Each lever of a wiper linkage is pushed and pulled by a rod through a ball joint. This part is the ball and its fixing to the lever.

- Lever: steel plate 4.5 mm thick with a 9 mm hole. Datum: the plate's face on the rod's side.
- Rod: its plastic socket takes a 12 mm ball centred 10 mm above the datum. The socket's mouth is 11.5 mm across, and its underside lies 6.5 mm above the datum.
- A rubber boot seals the joint. It needs a round seat 15 mm across and 1.5 mm high on the plate.
- Load: 600 N sideways at the ball's centre, in either direction, when a blade is frozen.
- The joint swings about 86 degrees each wipe, for 1.5 million wipes, and must never work loose in the lever.
- 400,000 a year.

At 400,000 a year the stud is cold headed in one piece from 16MnCr5 and zinc plated.

The ball is 12 across, 10 above the plate. Its neck is 9, which leaves 1.25 a side inside the socket's mouth. Frozen, the neck's foot sees 600 N x 8.5 mm / 71.6 mm³ = 71 MPa, so the neck has ample margin. Radii of 1 ease its ends.

A collar 15 across and 1.5 high does two jobs: it seats the boot, and it spreads the tilting load over the plate. Below it a knurled shank of 9.05 is pressed into the 9 hole, so that it cannot turn. The tail is then riveted over to a head 12 across and 1.5 high, which clamps the plate against the collar. A thread and nut would add a piece and could work loose under a load that reverses at every stroke.

The part in CadQuery (millimetres):

```python
"""Ball stud."""

import cadquery as cq

FIT = 0.05
LEVER_T = 4.5
BALL_D = 12
BALL_H = 10
NECK_D = 9
COLLAR_D, COLLAR_H, RIVET_D, RIVET_H = 15, 1.5, 12, 1.5  # collar and riveted tail
SEAT_D = NECK_D + FIT  # knurled shank, pressed into the lever's hole
grip = LEVER_T

pin = (
    cq.Workplane("XY")
    .circle(SEAT_D / 2).extrude(-grip)  # knurled
    .union(cq.Workplane("XY").circle(COLLAR_D / 2).extrude(COLLAR_H))
    .union(cq.Workplane("XY").circle(NECK_D / 2).extrude(BALL_H))
    .union(cq.Workplane("XY", origin=(0, 0, BALL_H)).sphere(BALL_D / 2))
)

# both ends of the neck, the smallest circles of the stud
pin = pin.edges(cq.selectors.RadiusNthSelector(0)).fillet(1)

result = pin.union(
    cq.Workplane("XY", origin=(0, 0, -grip)).circle(RIVET_D / 2).extrude(-RIVET_H)
)
```
